On a robot arm that must meet IP54, a fixed seam between shoulder and upper arm has to be closed against splashes and its screws hidden. The seam lies in a groove round the arm, 9 mm wide, 87 mm across its floor and 90 mm across its shoulders; measured from the groove's middle, the two metal pieces meet in a 0.2 mm gap at 3.3 mm, and ten M4 button heads end 0.1 mm below the floor. Service staff must be able to take the cover off by hand over a shoulder and put it back, nothing turns here, and 4,000 are fitted a year.

A closed ring has no joint to leak, and it only has to stretch from 87 to 90 mm, or 3.4%, to pass a shoulder. I mould it by compression in NBR, which bears kitchen fat and gives that stretch easily.

The bore matches the groove's floor. The sealing happens at the two sides: a thin lip at each foot makes the ring 10 mm wide when free, so the 9 mm groove squeezes it by a tenth. Above the lips the body is 9 mm wide and just fills the groove.

The outside is 90.2 mm across. It stands 0.1 mm proud of the metal, with 0.3 mm chamfers, so a cloth slides over it. The plain bore covers the screw heads, which already lie below the floor.

The model, in build123d:

```python
"""Large seam band. Seals a fixed seam."""

from build123d import *

BAND_T = 1.5  # depth of the step that the black ring fills
SLIDE_COLLAR = 0.8
SEAT_SINK = 0.4  # the socket's seat lies this far behind the shoulder
NECK_SHORT, LEDGE_LAP = 1.2, 0.7  # the neck ends short of the ring's far edge; the housing reaches under it
KEY_ROOM = 0.7
GEAR_FIT = 0.01
STAR_Z = 1.2
THRUST_T = 0.5
DISC_SET = 0.75
PLATE_Z, PLATE_TOP = 6, 13
NIP = 0.15
REAR_Z = PLATE_Z - NIP
STANDOFF = 12
BOARD_T = 1.6
BOARD_Z = PLATE_TOP + STANDOFF
BOARD_TOP = BOARD_Z + BOARD_T
REGISTER_WALL = 2.5
GUARD_WALL = 1.5


class Module:
    """One size of joint. Its origin is where its axis (z, toward the lid) meets its port's axis (x)."""

    def __init__(self, **sizes):
        vars(self).update(sizes)
        self.given = sizes
        self.r = self.d / 2
        self.step = self.r - BAND_T
        self.seat = -self.band / 2 - SEAT_SINK  # from the middle of a seam
        self.screw_z = self.seat + self.flange / 2
        self.neck_end = self.band / 2 - NECK_SHORT
        self.head_r = self.step - self.sink
        self.key_floor = self.screw_z - self.seam_screw[0] / 2 - KEY_ROOM
        self.face = -self.out + self.seat  # outer face of the output flange
        self.gear_z = self.face + self.flange
        self.skirt = -self.out + self.band / 2 + SLIDE_COLLAR
        self.mouth = -self.out + self.band / 2 - LEDGE_LAP
        self.stack_top = self.stack_z + self.stack
        self.register = self.r - REGISTER_WALL
        self.post_top = BOARD_TOP + self.post
        self.journal = self.steady[1] - GEAR_FIT  # of the wire tube, in its steady bearing
        self.nose = self.rear[1] - 1  # of the motor shaft, in its encoder ring
        self.rear_top = REAR_Z + self.rear[3]
        self.retainer_r = self.star_seat / 2 + 7  # its screws' heads stand clear of the circlip's lugs
        self.disc_rise = self.disc[2] * (1 - DISC_SET)
        self.collar_top = STAR_Z - THRUST_T - self.disc[1] - self.disc_rise
        self.plate_flat = self.pin_r + 1.7  # the wires come up past this flat, outside the brake star
        self.board_flat = self.plate_flat + GUARD_WALL


LARGE = Module(
    name="Large", d=90, out=64, port=56, band=9, rim=30.5, slant=20, top=56, lean=7, edge=8, post_r=36.5,
    spigot=79, flange=9, seam_screw=(4, 8), seam_screws=10, sink=2.3, post=15,
    gear=17, teeth_d=43, teeth_w=7, ring_d=60, gear_d=80, roller=4, gear_seat=-28, floor=-22.5,
    gear_pcd=74, gear_screw=(3, 25), gear_screws=12, gear_start=15, gear_grip=19.5, out_pcd=54, out_screw=(3, 10),
    stator=60, stator_bore=43, rotor_bore=33, stack=12.7, stack_z=-17.7, winding=4, slots=18,
    bearing=(6804, 20, 32, 7), rear=(6704, 20, 27, 4), steady=(6700, 10, 15, 4),
    cam_d=22, land=24, star_seat=22, shaft_bore=14, seal=(32, 4), tube=(11.11, 9.5, 7.8),
    pin_r=28, code_d=30, motor_torque=0.62, disc=(35, 0.55, 1), clutch=250, preload=50, rated=39, peak=54, momentary=110, speed=180,
    gear_grams=(260, 9, 55, 270, 40), motor_grams=(95, 45, 51))


def lifted(line, z, way=1):
    return [(r, z + way * h) for r, h in line][::way]


def band_section(j, inner):
    """With a lip at each edge, drawn free: the groove squeezes it by a tenth."""
    half, free, r = j.band / 2, j.band / 2 / 0.9, j.r + 0.1
    upper = [(r, half - 0.3), (r - 0.3, half), (inner + 0.55, half), (inner + 0.3, free), (inner, free)]
    return lifted(upper, 0, -1) + upper


j = LARGE
section = band_section(j, j.step)

with BuildPart() as body:
    with BuildSketch(Plane.XZ) as half:
        with BuildLine():
            Polyline(*section, close=True)
        make_face()
    revolve(half.sketch, Axis.Z)

result = body.part
```
